Design the vented lid over a breaker pole's arc chute. It lets hot gas out upward, but holds the chute down while 5 bar acts for an instant on an opening of 67 x 99 mm. 9,000 a year, three side by side at 95 pitch.

Datum: the housing's top face, the pole's middle, and the housing's front face.
- M5 nuts sit captive 18 below the top, 29 to each side, at 1.5 and 117.5 behind the front.
- The chute's side cheeks end level with the top, 37.5 to 39.5 from the middle.
- An insulating baffle, 75 wide, lies 7 below the top. Its vents, 31 x 3.5, are centred 18 to the left and right by turns, every 6 mm from 18 to 96 behind the front.

Control contacts pass over the lid, so stay under 22 high. When the breaker is hoisted out, it rises 25, off its rails, and then goes forward. A terminal block hangs 124 behind the front; from 50 above the housing's top it juts forward to 116.

The load is 67 x 99 x 0.5 = 3.3 kN, or 0.8 kN on each screw, with hot gas blowing through. I choose SMC, pressed in a heated mould: it insulates, doesn't melt, and forms the grille in one stroke.

The lid is a deep grating, 92 x 129 and 18 high. Two rows of 14 slots, 29 x 3.6, stand over all the baffle's vents. Depth makes the thin bars stiff; I estimate 34 MPa, to be tested.

Underneath, a 2 mm spigot centres the lid between the cheeks, and its rim bears on their ends. Three ribs reach down 7 to hold the baffle. The screw heads sit in pockets, on seats 10 above the housing. The rear pockets are open toward the back.

The lid ends 123 behind the front, which leaves only 1 mm to the terminal block. Its upper rear edge is bevelled by 4 x 7, so that a swaying breaker slides past instead of catching. Lifted by more than 32, the lid would strike the block's jutting upper part, so the breaker must go forward after its 25.

The screws have button heads, ISO 7380 M5 x 35. At the rear pockets a cap screw's head, 8.5 wide and 5 high on a 1 mm washer, would stand 1.6 out of the bevel and could catch on the block. The button heads are domed and only 2.75 high, and stay below the bevel.

The model, in CadQuery:

```python
"""Chute lid. A deep grille on four screws. Its ribs bear on the baffle and its rim on the cheeks, and hold the chute down against 5 bar, which is 3.3 kN.
Its bevelled rear end passes in front of the terminal block when the breaker is hoisted off the rails.
z = 0 is the housing's top face and x = 0 the pole's middle; y runs rearward, with the housing's front face at y = 150."""

import cadquery as cq

DRAFT = 0.5
CLEAR = {3: 3.4, 4: 4.5, 5: 5.5, 6: 6.6, 8: 9, 10: 11}
CASE_Z = (58, 343)
CASE_FRONT = 150
CASE_PART = 205
CASE_BACK = 270
CASE_WALL = 10
SPLITTER_YS = [165 + 6 * k for k in range(14)]
CHUTE_X = 37.5
DEION_Z = 333
DEION_T = 3
DEION_VENT_X = 18
LID_T, LID_SPIGOT, LID_HALF, LID_SEAT, LID_RIBS = 18, 2, 46, 10, [(-35.5, 3.4), (0, 5), (35.5, 3.4)]  # ribs: place and width
CASE_RIB_HIGH = 6
LID_YS, LID_BEVEL = (CASE_FRONT - CASE_RIB_HIGH, CASE_BACK + 3), (4, 7)  # the bevel's length and height
LID_SCREW_X = 29
LID_SCREW_YS = (CASE_FRONT + 1.5, CASE_BACK - 2.5)
LID_SCREWS = [(s * LID_SCREW_X, y) for y in LID_SCREW_YS for s in (-1, 1)]


def rect(u0, u1, v0, v1, r):
    """A rectangle with rounded corners."""
    sketch = cq.Sketch().rect(u1 - u0, v1 - v0).vertices().fillet(r).reset()
    return sketch.moved(cq.Location(cq.Vector((u0 + u1) / 2, (v0 + v1) / 2, 0)))


def rects(places, wide, high, r):
    return [rect(u - wide / 2, u + wide / 2, v - high / 2, v + high / 2, r) for u, v in places]


def level(z):
    return cq.Workplane("XY", origin=(0, 0, z))


inside, rear, (long, high) = (CASE_FRONT + CASE_WALL + 0.5, CASE_BACK - CASE_WALL - 0.5), LID_YS[1], LID_BEVEL

piece = level(0).placeSketch(rect(-LID_HALF, LID_HALF, *LID_YS, 4)).extrude(LID_T, taper=1)

bevel = (
    cq.Workplane("YZ")
    .polyline([(rear, LID_T - high), (rear, LID_T), (rear - long, LID_T)])
    .close()
    .extrude(LID_HALF, both=True)
)
piece = piece.cut(bevel)

spigot = level(0).placeSketch(rect(0.1 - CHUTE_X, CHUTE_X - 0.1, *inside, 2)).extrude(-LID_SPIGOT, taper=2)
ribs = (
    level(-LID_SPIGOT)
    .placeSketch(*[rect(x - wide / 2, x + wide / 2, inside[0] + 2, inside[1] - 2, 1) for x, wide in LID_RIBS])
    .extrude(DEION_Z + DEION_T - CASE_Z[1] + LID_SPIGOT, taper=2)
)
piece = piece.union(spigot).union(ribs)

vents = (
    level(LID_T)
    .placeSketch(*rects([(s * DEION_VENT_X, y + 3) for s in (-1, 1) for y in SPLITTER_YS], 29, 3.6, 1.2))
    .extrude(-LID_T - LID_SPIGOT, taper=DRAFT)
)
piece = piece.cut(vents)

front_seats = (
    level(LID_T)
    .pushPoints([(x, y) for x, y in LID_SCREWS if y < CASE_PART])
    .circle(11 / 2)
    .extrude(LID_SEAT - LID_T, taper=1)
)
# Open toward the back: the screws need button heads here, to stay below the bevel
rear_seats = (
    level(LID_T)
    .pushPoints([(x, (y + rear) / 2) for x, y in LID_SCREWS if y >= CASE_PART])
    .slot2D(rear - LID_SCREW_YS[1] + 11, 11, 90)
    .extrude(LID_SEAT - LID_T, taper=1)
)
screw_holes = level(LID_SEAT).pushPoints(LID_SCREWS).circle((CLEAR[5] + 0.3) / 2).extrude(-LID_SEAT, taper=DRAFT)
piece = piece.cut(front_seats).cut(rear_seats).cut(screw_holes)

result = piece
```
